Inside a camera head's column, 117 mm in bore, a small geared motor must hang from the lid and drive a gear on the tilt shaft below. Taking the shaft's axis as height 0 and the column's middle as 0 along the shaft, the lid's underside is at height 115 with two M4 threads at 28 along and 12 to each side; the motor's face is at 7 along, its axis at height 40, with four M3 threads 13 out both ways, and the gears' spacing must be adjustable. A 5 mm pin turns with the gear at a radius of 23, spans 7 to 27 along, and must be stopped 95° to each side of straight down, where the drive pushes with 350 N; the shaft is 20 thick, the space is dry but may sweat, and 100 are needed a year.

One bent strip can be both motor mount and end stop. I laser-cut it from 3 mm stainless 304, 54 wide, and fold it once: a leg 110 high hangs beside the gear, and a foot 33.5 long lies under the lid with two 4.5 mm holes.

The leg's lower edge is the stop. At 95° the pin's centre is 2.0 above the shaft's axis and its top 4.5, so the edge ends at 4.5. The pin pushes up into the plane of the sheet, where it is stiffest. An arc of 14 radius, cut from the same edge, clears the shaft by 4 mm and leaves a flat on each side for the pin.

The motor sits on the leg's face behind a 20 mm hole for its shaft. Its four screw slots are 1.4 longer than wide and run up and down, toward the gear, so the mesh is set by sliding the motor.

The part in OpenSCAD (millimetres):

```openscad
// Tilt motor bracket. x runs along the tilt shaft, whose axis is at z = 231; z is up.

$fn = 96;
eps = 0.01;

CLEAR_3 = 3.4;
CLEAR_4 = 4.5;

POD_Z = 231;
COLUMN_LID = 346;
GEAR_MODULE = 1;
GEAR_TEETH = 60;
PINION_TEETH = 20;
GEAR_CENTRES = GEAR_MODULE * (GEAR_TEETH + PINION_TEETH) / 2;
PINION_FROM = 12;
TILT_GEAR_X = 19;
BRACKET_T = 3;
BRACKET_HALF = 27;
GEAR_PIN = 5;
GEAR_PIN_R = 23;
TILT_STOP = 95;
STEPPER_SCREWS = [for (u = [13, -13], v = [13, -13]) [u, v]];
BRACKET_SCREWS = [[28, 12], [28, -12]];

face = TILT_GEAR_X - PINION_FROM;
top = COLUMN_LID;
bottom = POD_Z + GEAR_PIN_R * sin(TILT_STOP - 90) + GEAR_PIN / 2;
end = face + BRACKET_T / 2 + 32;

function arc(centre, r, from, to, steps = $fn / 4) =
    [for (i = [0:steps])
        let (a = from + (to - from) * i / steps)
        centre + r * [cos(a), sin(a)]];

// The folded strip, in x and z; the inner radius of the bend is the thickness.
module strip() {
    outer = 2 * BRACKET_T;
    bend = [face + outer, top - outer];
    rotate([90, 0, 0])
        linear_extrude(2 * BRACKET_HALF, center = true)
            polygon(concat(
                [[face, bottom]],
                arc(bend, outer, 180, 90),
                [[end, top], [end, top - BRACKET_T]],
                arc(bend, BRACKET_T, 90, 180),
                [[face + BRACKET_T, bottom]]
            ));
}

module slot(length, width) {
    hull()
        for (s = [1, -1])
            translate([s * (length - width) / 2, 0])
                circle(d = width);
}

// The slots run toward the gear, to set the mesh.
module stepper_seat() {
    circle(d = 20);
    for (p = STEPPER_SCREWS)
        translate(p)
            rotate(90)
                slot(CLEAR_3 + 1.4, CLEAR_3);
}

difference() {
    strip();

    translate([face - eps, 0, 0])
        rotate([90, 0, 90])
            linear_extrude(BRACKET_T + 2 * eps) {
                translate([0, POD_Z])
                    circle(d = 28);
                translate([0, POD_Z + GEAR_CENTRES])
                    stepper_seat();
            }

    for (p = BRACKET_SCREWS)
        translate([p[0], p[1], top - BRACKET_T - eps])
            cylinder(d = CLEAR_4, h = BRACKET_T + 2 * eps);
}
```
